Behind a breaker's access door, a steel screen hides the live parts. Its lower left corner needs steadying from the cabinet's side wall, and the screen must be earthed there.

The origin is the corner between the wall's inner face and the plane of the screen's back.

- Wall: two 5 mm holes at one level, 23.5 and 61.5 mm behind the screen.
- Screen: its edge begins 49.5 mm from the wall. At the level of the wall's holes it has a 5.5 mm hole, 67.5 mm from the wall, for an M5 screw driven from the front. Nobody can reach behind it.
- The breaker's case begins 96 mm from the wall.
- Another rail's fixing begins 105 mm behind the screen.
- Load: only a light touch on the corner. Four screws into the breaker's plastic case carry the screen.
- Inside a rainproof cabinet, with damp air.
- 1,200 a year.

The four screws that carry the screen end in plastic, so this stay also has to be a metal path to earth. A steel strap does both jobs. It is 2 mm galvanised sheet, 24 mm wide, laser-cut and bent once. It is riveted to the wall while both are bare, and then powder-coated with the cabinet. The seats at the screen's screw, on strap and screen, are masked from the paint.

One leg lies on the side wall and repeats its two 5 mm holes. Two rivets there keep the strap from turning. The leg ends 73.5 mm behind the screen, well short of the rail's fixing at 105.

The other leg lies flat against the screen's back. Its 6.4 mm hole, 67.5 mm from the wall, takes a pressed-in M5 nut. The screw can then be driven from the front with nobody holding a nut behind.

The strap runs 12 mm past that hole, to give the nut metal all round, and ends 79.5 mm from the wall. About 17 mm remains to the breaker's case.

The model, in build123d:

```python
"""Left stay."""

import math
from functools import cache
from build123d import *

WIDTH = 767
BODY_T = 2
HALF = WIDTH / 2 - BODY_T
INSIDE = HALF - BODY_T
RIVET_HOLE = 5
SMALL_CLINCH_HOLE = 6.4
BREAKER_X = -106
RAIL_Y = -202
BACK_SHEET = 1
CASE_BACK = -20
BREAKER_Y = RAIL_Y - BACK_SHEET + CASE_BACK
BOSS_TOP = 137
STAY_RIVET_Y = (-298.5, -336.5)
STAY_W, STAY_SCREW = 24, 206
SURROUND_Z = BOSS_TOP


def band(points, radius, offsets):
    """The strip between two offsets (to the left) of a line through points, whose corners have that radius."""
    points = [Vector(p) for p in points]
    ways = [(b - a).normalized() for a, b in zip(points, points[1:])]
    lefts = [way.rotate(Axis.Z, 90) for way in ways]
    with BuildSketch() as section:
        with BuildLine():
            for off in offsets:
                last = points[0] + lefts[0] * off
                for corner, before, after in zip(points[1:], lefts, lefts[1:]):
                    hand, middle = math.copysign(radius, before.cross(after).Z), (before + after).normalized()
                    centre = corner + middle * (hand / middle.dot(before))
                    arc = [centre + side * (off - hand) for side in (before, middle, after)]
                    Line(last, arc[0])
                    ThreePointArc(*arc)
                    last = arc[2]
                Line(last, points[-1] + lefts[-1] * off)
            for end in (0, -1):
                Line(*[points[end] + lefts[end] * off for off in offsets])
        make_face()
    return section.sketch


def folded(points, t, r=None):
    """The section of a sheet along its middle line; the inner bend radius is one thickness unless given."""
    return band(points, (r or t) + t / 2, (-t / 2, t / 2))


def circles(d, points=((0, 0),)):
    with BuildSketch() as sketch:
        with Locations(*points):
            Circle(d / 2)
    return sketch.sketch


def about(size, middle=0):
    return middle - size / 2, middle + size / 2


def along(axis, sketch, limits, mode=Mode.ADD):
    """Extrudes a sketch between two limits. Along X it lies in (Y, Z), along Y in (X, Z), along Z in (X, Y)."""
    low, high = sorted(limits)
    plane = {"X": Plane.YZ.offset(low), "Y": Plane.XZ.offset(-high), "Z": Plane.XY.offset(low)}[axis]
    extrude(plane * sketch, high - low, dir=plane.z_dir, mode=mode)


def cut(axis, sketch, limits):
    along(axis, sketch, limits, Mode.SUBTRACT)


def stay(side):
    """A strap from the side wall to the dead front; its origin is in the corner between them."""
    m, screw = BODY_T / 2, BREAKER_X + side * (STAY_SCREW - INSIDE)
    rivets = [BREAKER_Y - SURROUND_Z - y for y in STAY_RIVET_Y]
    with BuildPart() as strap:
        along("Y", folded([(-side * m, rivets[0] - 12), (-side * m, -m), (screw - side * 12, -m)], BODY_T), about(STAY_W))
        cut("X", circles(RIVET_HOLE, [(0, z) for z in rivets]), about(3 * BODY_T))
        cut("Z", circles(SMALL_CLINCH_HOLE, [(screw, 0)]), (-BODY_T, 0))
    return strap.part


@cache
def make_left_stay():
    return stay(-1)


result = make_left_stay()
```
